This housing is the hand of a robot's wrist. It swings ±130 degrees in a fork and holds the tool's drive. Origin: the wrist centre; x to the tool, z along the swing axis. In mm:

- Fork: cheeks at z = 47.5 and -43, back wall 68 from the axis.
- Swing reducer's ring: 80 across, seat z = 22.5, twelve M3 on 74.
- Bearings: 6 x 13 x 5 from z = 18.5; 30 x 42 x 7 from z = -33.5 to -26.5, with a 30 x 45 x 7 seal outside it.
- Tool reducer: 62 across, seat x = 55, eight M3 on 56. Seal 50 x 65 x 5 ahead of it, ending at x = 88.
- Gear carrier: 33 across, rim 50, seat x = 51, four M3 on 41.
- Mitre gears meet at the origin, in grease, and need access from behind.
- Zero gauge, 5 wide: at each axis's zero it lies at y = 0 on the -z side, in a slot here and one in the fork's cheek or the tool flange.
- 240 N at x = 192; 57 N m about z.
- IP54; 400 a year.

Two crossing bores must meet squarely in a light, closed body. A356 cast in sand round one core gives the rough rooms, and boring from four sides makes the seats.

The outside is a barrel along x, crossed by a drum of 43.5 mm radius. With its draft, the drum leaves about 2 mm of wall round the mouth of the 80 mm seat. Its faces at z = 46.5 and -41 clear the cheeks by 1 and 2 mm. The rear ends at x = -50, which leaves room for a cap inside the 68 mm.

All tool-side seats step down from the front: 65, 62, 50.2 and 33 mm, on one axis. A wall 5 mm thick separates the swing reducer from the gear room and holds the small bearing. The 42 mm bearing is pressed in by 0.018 mm, so it stays tight until the aluminium is about 40 K warmer.

The rear has a 28 mm opening, with a 34 mm seat and four M3 threads for a cap, and a vent in the side lets air out during greasing. Twelve M3 hold the ring by friction: 12 × 4 kN × 0.15 × 0.037 m = 266 N m, against 57.

The model, in CadQuery:

```python
"""Swing housing."""

import math
import cadquery as cq

PITCH = {3: 0.5, 8: 1.25}
STOCK = 3
DRAFT = 1.5
LEAD_IN = 0.5
DRILL_POINT = 140
PRESS = 0.018
LIGHT_PRESS = 0.01
ZERO_SLOT = 5


def facing(way, x=0, y=0, z=0):
    """The plane through (x, y, z) that looks along "+X", "-Y" and so on."""
    normal = [0, 0, 0]
    normal["XYZ".index(way[1])] = int(way[0] + "1")
    return cq.Plane((x, y, z), (0, 1, 0) if way[1] == "X" else (1, 0, 0), tuple(normal))


def polar(radius, angle, x=0, y=0):
    return (x + radius * math.cos(math.radians(angle)), y + radius * math.sin(math.radians(angle)))


def circle_of(count, across, start=0):
    return [polar(across / 2, start + 360 * k / count) for k in range(count)]


CENTRE = [(0, 0)]
GREASE_PLUG, GREASE_WAY = 8, 5
WAVE_17_RIM = 62
WAVE_17_CASE_HOLES = circle_of(8, 56, 22.5)
HAT_RING = 80
HAT_LONG = 26.5
HAT_HOLES = circle_of(12, 74, 15)
B_686 = (6, 13, 5)
B_6806 = (30, 42, 7)
TRUNNION_SEAL = (30, 45, 7)
FLANGE_SEAL = (50, 65, 5)

CHEEK_R = 42
CHEEK_NEAR = 49
BELT_FLOOR = 55
PLATE_FLOOR = 51
CARTRIDGE_D = 33
CARTRIDGE_RIM = 50
CARTRIDGE_SCREWS = circle_of(4, 41, 45)
SWING_R, SWING_BACK, SWING_NOSE, NOSE_R, TRUNNION_R, SWING_NEAR, SWING_FAR = 41, -50, 88, 35, 43.5, 46.5, 41
SWING_BEARING = SWING_FAR - TRUNNION_SEAL[2] - LEAD_IN  # its outer face, behind the seal
CAP_D = 60
CAP_PILOT = 34
CAP_SCREWS = circle_of(4, 47, 45)
BEND_OUTPUT = CHEEK_NEAR - HAT_LONG
SWING_WALL = BEND_OUTPUT - B_686[2]
PILOT_LIP = 1

SWING_FRONT = facing("+X", SWING_NOSE)
SWING_REAR = facing("-X", SWING_BACK)
SWING_NEAR_SIDE = facing("+Z", z=SWING_NEAR)
SWING_FAR_SIDE = facing("-Z", z=-SWING_FAR)
SWING_VENT = facing("-Y", 0, -TRUNNION_R)  # opened while the gear room is filled through the cap


def turned(profile, plane):
    """Revolves corners (radius, height) or (radius, height, fillet) about the plane's Z."""
    sketch = cq.Sketch().polygon([p[:2] for p in [*profile, profile[0]]])
    for x, y, radius in (p for p in profile if len(p) == 3):
        sketch = sketch.vertices(cq.selectors.NearestToPointSelector((x, y, 0))).fillet(radius).reset()
    section = cq.Plane(plane.origin, plane.xDir, -plane.yDir)
    return cq.Workplane(section).placeSketch(sketch).revolve(360, (0, 0, 0), (0, 1, 0))


def round_flat(face, d, height=2 * STOCK):
    """Cleared from the face up to height."""
    return cq.Workplane(face).circle(d / 2).extrude(height)


def zero_slot(face, long, height):
    """A slot for the zero gauge, along the face's X."""
    return cq.Workplane(face).slot2D(long, ZERO_SLOT).extrude(height)


def bore(face, steps):
    """Steps are (diameter, depth), the widest first.

    The mouth of a bore has a lead-in, and so has each step that leaves room for the chamfer mill.
    """
    lead_ins = [True, *[wide - narrow > 20 for (wide, _), (narrow, _) in zip(steps, steps[1:])]]
    points, top = [(0, 0)], 0
    for (d, depth), led in zip(steps, lead_ins):
        points += [(d / 2 + LEAD_IN, -top), (d / 2, -top - LEAD_IN)] if led else [(d / 2, -top)]
        points.append((d / 2, -depth))
        top = depth
    return turned(points + [(0, -top)], face)


def taps(face, points, d, depth):
    """Threaded holes, each with its drilled core and drill point."""
    r, core, full = d / 2, d - PITCH[d], depth + 2 * PITCH[d]
    tip = full + core / 2 / math.tan(math.radians(DRILL_POINT / 2))
    profile = [(0, 0), (r, 0), (r, -depth), (core / 2, -depth), (core / 2, -full), (0, -tip)]
    cutter = turned(profile, cq.Plane.XY()).val()
    return cq.Workplane(face).pushPoints(points).eachpoint(lambda place: cutter.moved(place), True)


def swing_body():
    barrel = turned(
        [(0, SWING_BACK - 4), (CAP_D / 2 + 1, SWING_BACK - 2), (SWING_R - 1, SWING_BACK + 11, 10), (SWING_R - 1, 36, 80), (NOSE_R + 1.5, 58, 80),
         (NOSE_R + 1, SWING_NOSE - 4, 10), (NOSE_R - 0.5, SWING_NOSE + 2), (0, SWING_NOSE + 4)],
        facing("+X"),
    )
    # A cast boss: it narrows to each side of the parting
    up, down, slope = SWING_NEAR + 2, SWING_FAR + 2, math.tan(math.radians(DRAFT))
    trunnion = turned(
        [(0, -down), (TRUNNION_R - down * slope, -down), (TRUNNION_R, 0), (TRUNNION_R - up * slope, up), (0, up)],
        facing("+Z"),
    )
    pocket = turned(
        [(0, BEND_OUTPUT + 4), (HAT_RING / 2 - 4, BEND_OUTPUT + 4, 3), (HAT_RING / 2 - 3, SWING_NEAR + 3), (0, SWING_NEAR + 3)],
        facing("+Z"),
    )
    return barrel.union(trunnion).cut(pocket)


def swing_rooms(past=1):
    start, end, r = SWING_BACK - 4 - past, SWING_NOSE + 4 + past, WAVE_17_RIM / 2 - STOCK
    along = turned([(0, start), (14, start), (14, BELT_FLOOR + STOCK), (r, BELT_FLOOR + STOCK), (r, end), (0, end)], facing("+X"))
    across = turned(
        [(0, -SWING_FAR - 2 - past), (17.5, -SWING_FAR - 2 - past), (17.5, SWING_WALL - 2.5, 3), (0, SWING_WALL - 2.5)],
        facing("+Z"),
    )
    return along.union(across)


swing = swing_body().cut(swing_rooms())

# Front and rear
swing = (
    swing.cut(round_flat(SWING_FRONT, 84))
    .cut(bore(SWING_FRONT, [FLANGE_SEAL[1:], (WAVE_17_RIM, SWING_NOSE - BELT_FLOOR), (CARTRIDGE_RIM + 0.2, SWING_NOSE - PLATE_FLOOR), (CARTRIDGE_D, SWING_NOSE - 8)]))
    .cut(taps(facing("+X", BELT_FLOOR), WAVE_17_CASE_HOLES, 3, 8))
    .cut(taps(facing("+X", PLATE_FLOOR), CARTRIDGE_SCREWS, 3, 7))
    .cut(round_flat(SWING_REAR, 84))
    .cut(bore(SWING_REAR, [(CAP_PILOT, 6)]))
    .cut(taps(SWING_REAR, CAP_SCREWS, 3, 8))
)

# Sides: the gear room and the cross bore
swing = (
    swing.cut(round_flat(SWING_NEAR_SIDE, 90))
    .cut(round_flat(SWING_FAR_SIDE, 90))
    .cut(bore(SWING_NEAR_SIDE, [(HAT_RING, SWING_NEAR - BEND_OUTPUT), (B_686[1] - LIGHT_PRESS, SWING_NEAR - SWING_WALL - PILOT_LIP), (B_686[1] - 1.5, SWING_NEAR - SWING_WALL)]))
    .cut(bore(SWING_FAR_SIDE, [TRUNNION_SEAL[1:], (B_6806[1] - PRESS, SWING_FAR - SWING_BEARING + B_6806[2]), (40, SWING_FAR + SWING_WALL)]))
    .cut(taps(facing("+Z", z=BEND_OUTPUT), HAT_HOLES, 3, 6))
)

# Zero slots, the vent's thread and the way behind it, and the flutes
swing = (
    swing.cut(zero_slot(facing("-Z", CHEEK_R + 2, 0, -36), 18, 5))
    .cut(zero_slot(facing("-Z", SWING_NOSE - 3, 0, 0.5 - NOSE_R), 14, 3))
    .cut(taps(SWING_VENT, CENTRE, GREASE_PLUG, 11))
    .cut(cq.Workplane(SWING_VENT).circle(GREASE_WAY / 2).extrude(-26))
    .cut(cq.Workplane(facing("+X", SWING_NOSE - 9)).pushPoints(circle_of(8, 2 * NOSE_R + 5, 22.5)).circle(3).extrude(9))
)

result = swing
```
